A round floor robot of 2.8 kg, driving at 0.27 m/s, needs a movable front. Datum: its axis at floor level, z up, y forward, angles from +x, mm.

- It moves 4 back and yaws 0.74° each way.
- It continues the painted shell's rim: radius 170, top z 81. The shell ends at y = 6.5 − (|x| − 150) tan 24°.
- It rides on a shelf, z 70 to 73, through 6.6 slots at (±19, 154.2) and wider windows at (±154.4, 18). A retainer is screwed on there from below (2.9 screws). Notches in the shelf, 8 wide and open to the front, clear the sensor board's bosses and the receiver's lead.
- Sprung levers press at radius 167, z 36, 68° and 112°. A rubber strip lies below z 24.
- It carries a 1.0 thick window (z 28.4 to 60.6, y above 22.4); a sensor board, upper face z 58, 2.2 screws at radius 157, 55°, 76°, 104°, 125°; eyes at 43°, 66°, 90°, 114°, 137°, z 51; a lens of bore 15.8 at (0, 159, 79.5); under the lens an infrared receiver, 6 by 4, at (0, 157), sunk 1 into the seat, its lead going down.
- 50,000 a year.

The front takes knocks, carries optics and has to match a painted shell, so it is one ABS moulding, painted alike.

The skirt is 3 mm thick, from radius 167 to 170. The levers press behind the window, whose recess leaves 1.6 mm of wall there. Four 6.2 mm bosses pass through the shelf and end at z 69.7, 0.3 below it. The retainer therefore clamps on the bosses and leaves the bumper free to slide. Shoulders at z 73.1 carry it on the shelf.

At the rim the ends stand about 5.3 mm ahead of the shell, measured along y, which leaves 1.3 mm at full straight travel and about 0.4 mm at full yaw. They lean by 2.1°.

The skirt leans inward, so the window's recess is 1.5 mm deep at its lower edge and 1 mm at its upper one. The 1 mm sheet lies up to 0.5 mm below the face and is spared from some scuffs. That leaves about 1.5 mm of wall behind its lower edge, the thinnest part of the skirt. Five openings of 18 by 11 mm let the eyes through. A ring 15.6 mm across centres the lens.

The part in FreeCAD (millimetres):

```python
"""Bumper."""

import math
import FreeCAD as App
import Part
from FreeCAD import Vector


def polar(r, angle, about=(0, 0)):
    return (about[0] + r * math.cos(math.radians(angle)), about[1] + r * math.sin(math.radians(angle)))


def both(*points):
    """Points on the right side, then their mirror images on the left."""
    return [*points, *((-x, *rest) for x, *rest in points)]


WALL = 3.0
THIN = 2.0
DRAFT = 1.0
WALL_R = WALL / 2
PILOT = 2.3
BOSS = 6.2
SMALL_PILOT = 1.7
SMALL_BOSS = 4.8
RADIUS = 170
SHELF = 73
SHELF_UNDER = SHELF - WALL
RIM = [(150, 81), (155, 81), (156.5, 79.5), (165.5, 77.5), (169.2, 71.5)]
RIM_UNDER = [(154, 78.2, WALL_R), (155.5, 77), (164, 75, WALL), (166.2, 70.8, WALL)]
SEAM_X, SEAM_Y, SEAM_SLANT, SEAM_GAP, SEAM_LEAN = 150, 6.5, 24, 5.5, 2.1
BUMPER_FOOT = 24
BUMPER_INSIDE = 167
WINDOW_LOW = 28
WINDOW_HIGH = 61
WINDOW_END = 22
WINDOW_CORNER = 5
WINDOW_SEAT = 168.4
NOSE_POST, SIDE_POST, BUMPER_POST_TOP = (19, 154.2), (154.4, 18), SHELF_UNDER - 0.3
BUMPER_POSTS = both(NOSE_POST, SIDE_POST)
SENSOR_ANGLES = [43, 66, 90, 114, 137]
SENSOR_BOARD_TOP = 58
SENSOR_BOARD_SCREWS = both(polar(157, 55), polar(157, 76))
RECEIVER_AT = (0, 159)
RECEIVER_SEAT = 79.5
RECEIVER_D = 20
RECEIVER_LEAD = (0, 157)


def outline(points, r=0, z=0):
    """A polygon whose corners have the radius r, or their own as a third number."""
    places = [Vector(p[0], p[1], z) for p in points]
    corners = []
    for k, p in enumerate(places):
        radius = points[k][2] if len(points[k]) > 2 else r
        if not radius:
            corners.append([p])
            continue
        back = (places[k - 1] - p).normalize()
        ahead = (places[(k + 1) % len(places)] - p).normalize()
        half = back.getAngle(ahead) / 2
        inward = (back + ahead).normalize()
        reach = radius / math.tan(half)
        corners.append([p + back * reach, p + inward * (radius / math.sin(half) - radius), p + ahead * reach])
    edges = []
    for k, corner in enumerate(corners):
        if len(corner) == 3:
            edges.append(Part.Arc(*corner).toShape())
        edges.append(Part.LineSegment(corner[-1], corners[(k + 1) % len(corners)][0]).toShape())
    return Part.Wire(edges)


def block(x0, x1, y0, y1, r=0, z=0):
    return outline([(x0, y0), (x1, y0), (x1, y1), (x0, y1)], r, z)


def oblong(width, height, r=0, at=(0, 0), z=0):
    x, y = at
    return block(x - width / 2, x + width / 2, y - height / 2, y + height / 2, r, z)


def narrowing(z0, z1, draft=DRAFT):
    """How far a drafted side moves inward between two heights."""
    return abs(z1 - z0) * math.tan(math.radians(draft))


def tapered(d, at, z0, z1, draft=DRAFT):
    """A round solid that has the diameter d at z0 and narrows toward z1."""
    base, up = Vector(at[0], at[1], z0), Vector(0, 0, z1 - z0)
    if not draft:
        return Part.makeCylinder(d / 2, abs(z1 - z0), base, up)
    return Part.makeCone(d / 2, d / 2 - narrowing(z0, z1, draft), abs(z1 - z0), base, up)


def pilots(points, d, mouth, end):
    """Cored holes for tapping screws."""
    return [tapered(d, p, mouth, end, 0.6) for p in points]


def turned(profile, r=0):
    """Revolves a profile of (radius, height) about an upright axis."""
    face = Part.Face(outline(profile, r)).rotated(Vector(0, 0, 0), Vector(1, 0, 0), 90)
    return face.revolve(Vector(0, 0, 0), Vector(0, 0, 1), 360)


def behind_seam(shift=0.0, z=0):
    """The plan behind the two slanted seams between shell and bumper."""
    y = lambda x: SEAM_Y + shift - (x - SEAM_X) * math.tan(math.radians(SEAM_SLANT))
    return outline([(-260, -260), (260, -260), (260, y(260)), (0, y(0)), (-260, y(260))], 0, z)


def window_band(radius, margin=0.0):
    """The sensor window's place on the bumper's face, from that radius outward."""
    face = Part.Face(block(WINDOW_END + margin, 200, WINDOW_LOW + margin, WINDOW_HIGH - margin, WINDOW_CORNER))
    # x and y of the sketch become y and z
    face = face.rotated(Vector(0, 0, 0), Vector(1, 1, 1), 120).translated(Vector(-180, 0, 0))
    return face.extrude(Vector(360, 0, 0)).cut(Part.makeCylinder(radius, 80))


def sensor_apertures():
    apertures = []
    for angle in SENSOR_ANGLES:
        face = Part.Face(oblong(18, 11, 2, (polar(RADIUS, angle)[0], 51)))
        face = face.rotated(Vector(0, 0, 0), Vector(1, 0, 0), 90).translated(Vector(0, 100, 0))
        apertures.append(face.extrude(Vector(0, 75, 0)))
    return apertures


def nose_boss(at, z0, z1):
    inset = narrowing(z0, z1)
    return Part.makeLoft([
        oblong(9.6, 6.6, 3.2, at, z0),
        oblong(9.6 - 2 * inset, 6.6 - 2 * inset, 3.2 - inset, at, z1),
    ], True, True)


def rib(a, b, width, z0, z1):
    """A drafted rib from a to its round end about b."""
    wires = []
    for z, half in ((z0, width / 2), (z1, width / 2 - narrowing(z0, z1))):
        start, end = Vector(a[0], a[1], z), Vector(b[0], b[1], z)
        along = (end - start).normalize() * half
        side = Vector(along.y, -along.x, 0)
        wires.append(Part.Wire([
            Part.LineSegment(start + side, end + side).toShape(),
            Part.Arc(end + side, end + along, end - side).toShape(),
            Part.LineSegment(end - side, start - side).toShape(),
            Part.LineSegment(start - side, start + side).toShape(),
        ]))
    return Part.makeLoft(wires, True, True)


bumper = turned([(148, 78.2), (148.1, 78.9), *((*p, 0.8) for p in RIM), (RADIUS, BUMPER_FOOT), (BUMPER_INSIDE, BUMPER_FOOT), *RIM_UNDER[::-1]])
seam_shift = SEAM_GAP - 0.4
seam_growth = narrowing(81, 20, SEAM_LEAN) / math.cos(math.radians(SEAM_SLANT))
bumper = bumper.cut(Part.makeLoft([behind_seam(seam_shift, 81), behind_seam(seam_shift + seam_growth, 20)], True, True))
bumper = bumper.cut(window_band(WINDOW_SEAT))
bumper = bumper.cut(sensor_apertures()).removeSplitter()

# Seat of the receiver
seat = tapered(RECEIVER_D - 0.6, RECEIVER_AT, 71.5, RECEIVER_SEAT)
seat = seat.cut(turned([(0, 70), (0, 78.8), (154, 78.8), (156, 77.8), (164.5, 75.8), (167.5, 70)]))
bumper = bumper.fuse(seat).removeSplitter()
bumper = bumper.fuse(tapered(17, RECEIVER_AT, 79, 77)).removeSplitter()
bumper = bumper.cut(tapered(RECEIVER_D + 1.4, RECEIVER_AT, 82, RECEIVER_SEAT, 10))
ring = tapered(15.6, RECEIVER_AT, RECEIVER_SEAT, RECEIVER_SEAT + 1.2)
ring = ring.cut(tapered(13, RECEIVER_AT, RECEIVER_SEAT, RECEIVER_SEAT + 1.2, -DRAFT))
bumper = bumper.fuse(ring).removeSplitter()
bumper = bumper.cut(Part.Face(oblong(6.2, 4.2, 0, RECEIVER_LEAD, RECEIVER_SEAT)).extrude(Vector(0, 0, -1)))
bumper = bumper.cut(Part.Face(oblong(4.8, 2.8, 0, RECEIVER_LEAD, RECEIVER_SEAT)).extrude(Vector(0, 0, 76 - RECEIVER_SEAT)))

# Shouldered bosses that ride in the shell's slots, and bosses for the sensor board
bumper = bumper.fuse([nose_boss(p, 78.4, SHELF + 0.1) for p in both(NOSE_POST)]).removeSplitter()
side_boss = tapered(6.6, SIDE_POST, 78.4, SHELF + 0.1)
side_boss = side_boss.fuse(rib(SIDE_POST, (SIDE_POST[0] - 1, SIDE_POST[1] + 10), THIN, 78.4, SHELF + 0.1)).removeSplitter()
bumper = bumper.fuse([side_boss, side_boss.mirror(Vector(0, 0, 0), Vector(1, 0, 0))]).removeSplitter()
bumper = bumper.fuse([tapered(BOSS, p, SHELF + 1, BUMPER_POST_TOP, 0) for p in BUMPER_POSTS]).removeSplitter()
bumper = bumper.cut(pilots(BUMPER_POSTS, PILOT, BUMPER_POST_TOP, 78.4))
bumper = bumper.fuse([tapered(SMALL_BOSS + 0.2, p, 78, SENSOR_BOARD_TOP, 0.6) for p in SENSOR_BOARD_SCREWS]).removeSplitter()
bumper = bumper.cut(pilots(SENSOR_BOARD_SCREWS, SMALL_PILOT, SENSOR_BOARD_TOP, SENSOR_BOARD_TOP + 14))

result = bumper.removeSplitter()
Part.show(result)
```
